At the top of a transformer's 460 V side, three bare terminal bars and three hangers for the neutral bar need a common support that insulates them from the steel clamps.

Work from its centre, x toward terminal X1, y up. Two steel brackets, 80 mm high, each offer M12 holes at x = ±360, y = ±20. The bars' backs stand 20 mm in front of the bracket faces. The bars are 130 mm wide, each with one M12 bolt at x = -540, 0 and 540, y = 0. The hangers take M12 pairs at x = -430, 110 and 430, y = ±20, under washers 37 mm across. Keep 20 mm between the bars and other metal.

A conduit clip needs an M4 screw at (-290, -38), with no nut behind. A cable tie must hold a small loom on the top edge at x = -315. A short circuit pushes a bar along x with about 0.5 kN. One per unit, 100 a year.

One straight board can do all of this. It is GPO-3 glass-polyester laminate, which insulates and is strong enough to bolt through, sawn and drilled from 20 mm sheet. The thickness is the gap between brackets and bars.

It is 1220 mm long, so it backs the outer bars fully, with 5 mm past their edges. At 100 mm high it covers the brackets and leaves 30 mm from the bolt pairs to each edge.

All M12 holes are 13.5 mm. The hanger washers end 26 mm from the nearest bar, which keeps the 20 mm asked for. The short-circuit push of 0.5 kN goes into four bracket bolts, at 500 / (4 × 12 × 20) = 0.5 MPa on the laminate.

The clip's M4 thread is cut in the board itself, since it carries only a light conduit. An 8 mm hole 16 mm below the top edge takes the cable tie.

The model, in FreeCAD:

```python
"""LV lead rail."""

import FreeCAD as App
import Part
from FreeCAD import Vector

LEG_PITCH = 540
TIE_HOLE = 8
TIE_HOLE_IN = 16
RAIL_TIE_SET = 45
CLIP_REACH = 20
CLIP_SET = 38
ALARM_THREAD = 4
LAP_PITCH = 40
BOARD_T = 20
BOARD_H = 100
LV_BOARD_L = 1220
BOARD_BOLT_X = 360
HANGER_SET = 110
CLEAR = {4: 4.5, 6: 7, 8: 9, 10: 11, 12: 13.5, 16: 18, 20: 22, 30: 33}
LEG_XS = (LEG_PITCH, 0, -LEG_PITCH)  # phases 1, 2, 3
CONDUIT_X = -LEG_PITCH / 2
HANGER_XS = (LEG_PITCH - HANGER_SET, HANGER_SET, HANGER_SET - LEG_PITCH)
CLIP_X = CONDUIT_X - CLIP_REACH
RAIL_TIE_X = CONDUIT_X - RAIL_TIE_SET
BOTH = (-1, 1)
PAIR = [(0, s * LAP_PITCH / 2) for s in BOTH]


def pierce(shape, points, size, reach=30):
    """Cuts round holes at points of the XY plane, so far to each side of it."""
    holes = [Part.makeCylinder(size / 2, 2 * reach, Vector(x, y, -reach)) for x, y in points]
    return shape.cut(holes)


length = LV_BOARD_L
singles = LEG_XS
pairs = HANGER_XS
threads = [(CLIP_X, -CLIP_SET)]
ties = [(RAIL_TIE_X, BOARD_H / 2 - TIE_HOLE_IN)]
thickness = BOARD_T

blank = Part.makeBox(length, BOARD_H, thickness, Vector(-length / 2, -BOARD_H / 2, 0))
bolts = [(x, 0) for x in singles] + [(x, y) for x in (*pairs, -BOARD_BOLT_X, BOARD_BOLT_X) for _, y in PAIR]
part = pierce(blank, bolts, CLEAR[12])
part = pierce(part, threads, ALARM_THREAD)
part = pierce(part, ties, TIE_HOLE)

result = part
Part.show(result)
```
